On each flank of a 160 kg rover, one fixed axle carries a rocking beam with two driven wheels. This part is that axle.

Distances run outward from the chassis plate's outer face, along the axle.
- Plate: 8 mm thick, with a 48.4 mm hole, six M6 screws on a 62 mm circle and four 6 mm dowels between them.
- A link post, 17 mm thick, sits round the axle from 125.5 to 142.5 mm, its 25 mm bore chamfered 1 mm at the inner end. It is held by six M5 screws and four 6 mm dowels on 37 mm, and passes on 454 N m about the axis.
- The beam's hub has two 25 mm bushes and is centred at 162 mm. With its flanges it ends at 179.5 mm, where a washer and an M8 screw keep it on. A 2 mm thrust ring parts it from the post.
- The hub presses sideways with up to 15.6 kN.
- The axle goes in from outside through a 78 mm hole in the body shell.
- Sand and rain. Four a year.

The journal has to pass the 25 mm bushes, so its diameter is settled and the material must carry the load. From the hub's middle to the shoulder is 36.5 mm: 15.6 kN × 36.5 mm = 569 N m, which is 373 MPa on 24.96 mm. 7075-T6 yields near 480 MPa; 6061 would not do. A 1 mm fillet eases the corner.

Everything else is round, so it is turned in two chuckings. Behind the shoulder the body grows to 48 mm, which leaves metal for the post's threads and dowels. The foot is a 76 mm flange, 8 mm thick, that just passes the shell's hole, with a 47.6 mm pilot for the plate.

At the post each dowel carries 454 / (4 × 0.0185) = 6.1 kN. Such a load allows no slack, so the dowel holes are reamed together with plate and post. The journal ends 0.1 mm past the bush's flange, so the washer clamps on the axle and the hub turns freely. Black anodising protects it outdoors.

The model, in build123d:

```python
"""Side stub; z = 0 is the middle of the beam's hub, 162 mm out from the plate's outer face, and +z points outward."""

import math
from collections import namedtuple
from functools import cache
from build123d import *

CLEAR = {2: 2.4, 2.5: 2.9, 3: 3.4, 4: 4.5, 5: 5.5, 6: 6.6, 8: 9}  # clearance holes, ISO 273 medium
SLIP = 0.04  # the journal is this much under its bushes' bore
DOWEL_GRIP = 0.02  # the hole that keeps a dowel is reamed this much under it
LEAD = 0.5  # lead-in chamfer
SIDE_X = 194
CROSS_TUBE_BORE = 48
FRONT_Y = -600
BOGIE_X = 356
PIN_OFF = 34
BEAM_W = 16
PIVOT_Y = FRONT_Y / 2
SIDE_ARM = -PIVOT_Y - PIN_OFF
STUB_FLANGE_T, JOURNAL, JOURNAL_FILLET = 8, 25, 1
JOURNAL_STEP = 8
PIVOT_BUSH = (JOURNAL, 28, 16.5, 35)
PIVOT_FLANGE = 1.5
DOWEL_D = 6
POST_DOWEL_L = 24
Bogie = namedtuple("Bogie", "kind arm length beam_w hub_d hub_w bush ring stub_d flange pcd post_w post_t post_pcd connectors")
SIDE = Bogie("Side", arm=SIDE_ARM, length=BOGIE_X - SIDE_X, beam_w=BEAM_W, hub_d=46, hub_w=32, bush=PIVOT_BUSH, ring=(35, 2),
             stub_d=48, flange=76, pcd=62, post_w=58, post_t=17, post_pcd=37, connectors=164)
BASE = (Align.CENTER, Align.CENTER, Align.MIN)
CUT = Mode.SUBTRACT
UP, DOWN = (0, 0, 1), (0, 0, -1)


def sin(degrees):
    return math.sin(math.radians(degrees))


def cos(degrees):
    return math.cos(math.radians(degrees))


def frame(at, z, x=None):
    """A place whose z axis points along z."""
    return Plane(origin=at, z_dir=z, x_dir=x).location


def circle_of(pcd, count, start=0):
    """Points of a bolt circle."""
    return [(pcd / 2 * cos(start + k * 360 / count), pcd / 2 * sin(start + k * 360 / count)) for k in range(count)]


def outline(points, plane=Plane.XY, radius=0):
    """A sketch of a closed outline, its corners rounded if a radius is given."""
    with BuildSketch(plane) as sketch:
        with BuildLine():
            Polyline(*points, close=True)
        make_face()
        if radius:
            fillet(sketch.vertices(), radius)
    return sketch.sketch


def turned(points, mode=Mode.ADD):
    """Revolves an outline of (radius, z) about Z in the piece being built."""
    revolve(outline(points, Plane.XZ), Axis.Z, mode=mode)


def rod(d, start, along, length, mode=Mode.ADD):
    """A cylinder from a point along a direction, in the piece being built."""
    with Locations(frame(start, along)):
        Cylinder(d / 2, length, align=BASE, mode=mode)


def holes(d, starts, along, depth):
    """Holes of one size and depth, in the piece being built."""
    with Locations(*[frame(start, along) for start in starts]):
        Cylinder(d / 2, depth, align=BASE, mode=CUT)


def level(points, z):
    return [(x, y, z) for x, y in points]


def dowel_ring(pcd):
    """Four dowels between six screws."""
    return [(x, y) for x, y in circle_of(pcd, 6, 30) if abs(x) > 1]


def link_face(bogie):
    """The face that a bogie's link runs on, from the beam's middle plane: past the hub, its bush's flange and the thrust ring."""
    return -bogie.hub_w / 2 - (bogie.bush[1] - bogie.bush[0]) / 2 - bogie.ring[1]


AXLE_END = PIVOT_FLANGE + 0.1  # from the hub's outer face


def post_back(bogie):
    return link_face(bogie) - bogie.post_t


@cache
def make_stub(bogie):
    inner, outer, r, rim, pilot = (bogie.bush[0] - SLIP) / 2, (JOURNAL - SLIP) / 2, bogie.stub_d / 2, bogie.flange / 2, CROSS_TUBE_BORE / 2 - 0.2
    foot, shoulder, end = -bogie.length, post_back(bogie), bogie.hub_w / 2 + AXLE_END
    with BuildPart() as stub:
        turned([(0, foot - 6), (pilot - LEAD, foot - 6), (pilot, foot + LEAD - 6), (pilot, foot), (rim, foot), (rim, foot + STUB_FLANGE_T), (r, foot + STUB_FLANGE_T), (r, shoulder), (inner, shoulder),
                *[(inner, JOURNAL_STEP - LEAD), (inner - LEAD, JOURNAL_STEP), (outer, JOURNAL_STEP)] * (inner > outer), (outer, end - LEAD), (outer - LEAD, end), (0, end)])
        for z in [shoulder] + [JOURNAL_STEP] * (inner > outer):
            fillet(stub.edges().filter_by(GeomType.CIRCLE).filter_by_position(Axis.Z, z - 0.1, z + 0.1).sort_by(SortBy.RADIUS)[0], JOURNAL_FILLET)
        holes(CLEAR[6], level(circle_of(bogie.pcd, 6), foot), UP, STUB_FLANGE_T)
        holes(DOWEL_D, level(dowel_ring(bogie.pcd), foot), UP, STUB_FLANGE_T)
        holes(5, level(circle_of(bogie.post_pcd, 6), shoulder), DOWN, 14)
        holes(DOWEL_D - DOWEL_GRIP, level(dowel_ring(bogie.post_pcd), shoulder), DOWN, POST_DOWEL_L / 2 + 3)
        rod(8, (0, 0, end), DOWN, 22, CUT)
    return stub.part


result = make_stub(SIDE)
```
